The torch on a welding robot is changed often, and its hose is already attached, so it can't be threaded in endwise. This piece is the fixed half of its holder; a loose cap closes the other half.
- Torch: shank Ø26, turned to 25.96, 50 mm of it free, up to a wider shock sensor. Its neck is bent, so the wire tip lies about 45 mm off the shank's axis. About 1 kg.
- Bracket: a flat face parallel to the shank, 27 mm from its axis, about 29 mm square. Across and along the shank from the face's centre, it has holes for M5 screws at (0, ±8) and Ø4 pins, 8 mm proud, at (10, 10) and (−10, −10).
- Cap: 42 mm wide, 32 along the shank, four M4 screws at ±17 across and ±9 along.
- The wire tip must come back to the same place after a change.
- Heat and spatter. We need 1,500 a year.

A saddle lets the torch be laid in from the side. I mill it from 6061-T6, 42 × 32 mm and 26 deep, and anodise it.

The half bore is 25.96 mm. The face stops 1 mm short of the shank's axis, so when the cap does the same a 2 mm gap remains and the screws grip the shank and not each other's faces.

The M4 threads sit 17 mm off the axis. That leaves 2 mm of metal to the bore and 2 mm to the side, which is why the block is 42 wide. They are 13 mm deep, a good length for aluminium that is opened often.

At the back two M5 threads, 8.5 mm deep, end about 3 mm before the bore. Two reamed 4.03 mm holes on a diagonal fit the bracket's pins, so the saddle returns to its place. Friction alone would leave the shank's angle to be set again after every torch change, and each degree moves the tip 0.8 mm. So a 4 × 16 pin, pressed flush into a reamed 3.98 mm hole through the middle of the back, stands 2 mm into the bore. I ask the torch's designer for a slot along the shank to take it: 4.05 mm wide, 2.5 deep, from 13 to 25 mm off the shock sensor, on the side to which the neck bends and in line with the neck to 0.2 mm at the tip. The pin's play of 0.05 mm, 12 mm off the axis, lets the tip move another 0.2 mm. A torch without the slot doesn't seat. The shock sensor, pushed against the saddle's end, sets the length. The back corners are rounded R6.

The model, in build123d:

```python
"""Torch clamp. Z is the shank's axis, from the block's end at z = 0 toward the shock sensor; the bracket's face is at x = -27 and the cap lies toward +X."""

import math
from types import SimpleNamespace as Sizes
from build123d import *

X = Vector(1, 0, 0)
Y = Vector(0, 1, 0)
CUT = Mode.SUBTRACT


def grid(w, h, x=0, y=0):
    return [(x + a * w / 2, y + b * h / 2) for a, b in ((1, 1), (-1, 1), (-1, -1), (1, -1))]


def grown(outline, by):
    return [(x, y, r + by) for x, y, r in outline]


def facing(way, origin=(0, 0, 0), x=None):
    return Plane(origin, x_dir=x or (Y if abs(way.X) > 0.9 else X), z_dir=way)


def Tapped(at, points, d, depth, through=False, pitch=None):
    return Sizes(kind="tap", at=at, points=points, d=d, depth=depth, through=through, pitch=pitch or PITCH[d])


def Reamed(at, points, d, depth, through=True):
    return Sizes(kind="ream", at=at, points=points, d=d, depth=depth, through=through)


PITCH = {3: 0.5, 4: 0.7, 5: 0.8, 6: 1, 8: 1.25, 10: 1.5, 12: 1.75, 14: 2, 16: 2}
PLAY, PIN_TIGHT = 0.04, 0.02
TORCH_PIN = Sizes(d=4, long=16)
CORD = Sizes(d=2, deep=1.6, wide=2.8)  # O-rings and their grooves
BRACKET = Sizes(head=8, half=16, strut=[(-27, 21), (-27, 27), (13, 60), (13, 170), (24, 170), (24, 54), (2, 21)], screws=[(0, -8), (0, 8)], pins=[(10, 10), (-10, -10)], grip=9)
TORCH = Sizes(x=51, tail=120, shank=26, body=(170, 238), d=37, nut=262, nut_d=29, neck=16, straight=296, bend=35, radius=60, run=8, nozzle=22, nozzle_long=52, way=5, plug=(9, 12, 34))
CLAMP = Sizes(wide=42, z=138, high=32, split=1, cap=19, corner=6, grip=12, screws=grid(34, 18))  # a saddle and a cap, so the torch is laid in from the side
BRACKET_LEG = facing(X, (BRACKET.strut[4][0], 0, CLAMP.z + CLAMP.high / 2))
CLAMP_BACK = facing(-X, (BRACKET_LEG.origin.X - TORCH.x, 0, CLAMP.high / 2))
CLAMP_FACE = facing(X, (-CLAMP.split, 0, CLAMP.high / 2))
CLAMP_CUTS = dict(
    back=Tapped(CLAMP_BACK, BRACKET.screws, 5, 8.5), pins=Reamed(CLAMP_BACK, [(x, -y) for x, y in BRACKET.pins], TORCH_PIN.d + 0.03, TORCH_PIN.long / 2 + 1, False),
    cap=Tapped(CLAMP_FACE, CLAMP.screws, 4, 13),
    key=Reamed(CLAMP_BACK, [(0, 0)], TORCH_PIN.d - PIN_TIGHT, TORCH_PIN.long))  # its pin stands in the shank's slot and sets the torch's angle


def tangents(outline):
    """For each circle of an outline: the straight from it to the next."""
    lines = []
    for (x0, y0, r0), (x1, y1, r1) in zip(outline, outline[1:] + outline[:1]):
        a = math.atan2(y1 - y0, x1 - x0) - math.acos((r0 - r1) / math.hypot(x1 - x0, y1 - y0))
        lines.append((Vector(x0 + r0 * math.cos(a), y0 + r0 * math.sin(a)), Vector(x1 + r1 * math.cos(a), y1 + r1 * math.sin(a))))
    return lines


def band(outline):
    """The sketch of an outline."""
    if len(outline) == 1:
        return Face(Wire.make_circle(outline[0][2], Plane(origin=(*outline[0][:2], 0))))
    lines = tangents(outline)
    return Face(Wire([e for (a, b), (c, _) in zip(lines, lines[1:] + lines[:1]) for e in (Edge.make_line(a, b), Edge.make_tangent_arc(b, b - a, c))]))


def polygon(points):
    return Face(Wire.make_polygon([Vector(*p) for p in points]))


def pad(outline, z0, z1, at=Plane.XY, draft=0, mode=Mode.ADD):
    """An outline drawn from z0 to z1, narrowing on the way by the draft."""
    first = at.offset(z0) * band(outline)
    if not draft:
        return extrude(first, z1 - z0, dir=at.z_dir, mode=mode)
    return loft([first, at.offset(z1) * band(grown(outline, -abs(z1 - z0) * math.tan(math.radians(draft))))], ruled=True, mode=mode)


def prism(points, z0, z1, at=Plane.XY, mode=Mode.ADD):
    return extrude(at.offset(z0) * polygon(points), z1 - z0, dir=at.z_dir, mode=mode)


def rounds(points, d, z0, z1, at=Plane.XY, mode=Mode.ADD):
    return extrude([at.offset(z0) * band([(x, y, d / 2)]) for x, y in points], z1 - z0, dir=at.z_dir, mode=mode)


def disc(d, z0, z1, at=Plane.XY, mode=Mode.ADD):
    return rounds([(0, 0)], d, z0, z1, at, mode)


def turn(profile, at=Plane.XY, mode=Mode.ADD):
    """A profile of (diameter, z) revolved about the plane's normal."""
    return revolve(at * polygon([(d / 2, 0, z) for d, z in profile]), Axis(at.origin, at.z_dir), mode=mode)


def tube(bore, d, z0, z1):
    return [(bore, z0), (d, z0), (d, z1), (bore, z1)]


def drilled_depth(holes):
    """A blind thread is drilled three pitches deeper, a blind reamed hole 2.5."""
    return holes.depth + (3 * holes.pitch if holes.kind == "tap" else 2.5)


def drilled_size(holes):
    return holes.d - holes.pitch if holes.kind == "tap" else round(holes.d) - (0.1 if holes.d < 8 else 0.2)


def machine(cuts):
    for cut in cuts.values():
        if cut.kind == "seat":
            profile, top = [(0, 0)], 0
            for d, depth in cut.steps:
                profile += [(d + 2 * cut.lead, -top), (d, -top - cut.lead), (d, -depth)]
                top = depth
            turn(profile + [(0, -top)], cut.at, CUT)
        elif cut.kind == "pocket":
            pad(cut.outline, 0, cut.height, cut.at, mode=CUT)
        elif cut.kind == "groove":
            turn(tube(cut.d - CORD.wide, cut.d + CORD.wide, -CORD.deep, 0), cut.at, CUT)
        elif cut.kind == "spot":
            rounds(cut.points, cut.d, 0, cut.height, cut.at, CUT)
        else:
            rounds(cut.points, cut.d, -cut.depth, 0, cut.at, CUT)
            if cut.kind in ("tap", "ream") and not cut.through:
                rounds(cut.points, drilled_size(cut), -drilled_depth(cut), -cut.depth, cut.at, CUT)


back = CLAMP_BACK.origin.X
face = -CLAMP.split
cuts = CLAMP_CUTS

with BuildPart() as half:
    prism(grid(abs(back - face), CLAMP.wide, (back + face) / 2), 0, CLAMP.high)
    fillet(half.edges().filter_by(Axis.Z).sort_by_distance((back, 0, 0))[:2], CLAMP.corner)
    disc(TORCH.shank - PLAY, 0, CLAMP.high, mode=CUT)
    machine(cuts)

result = half.part
```
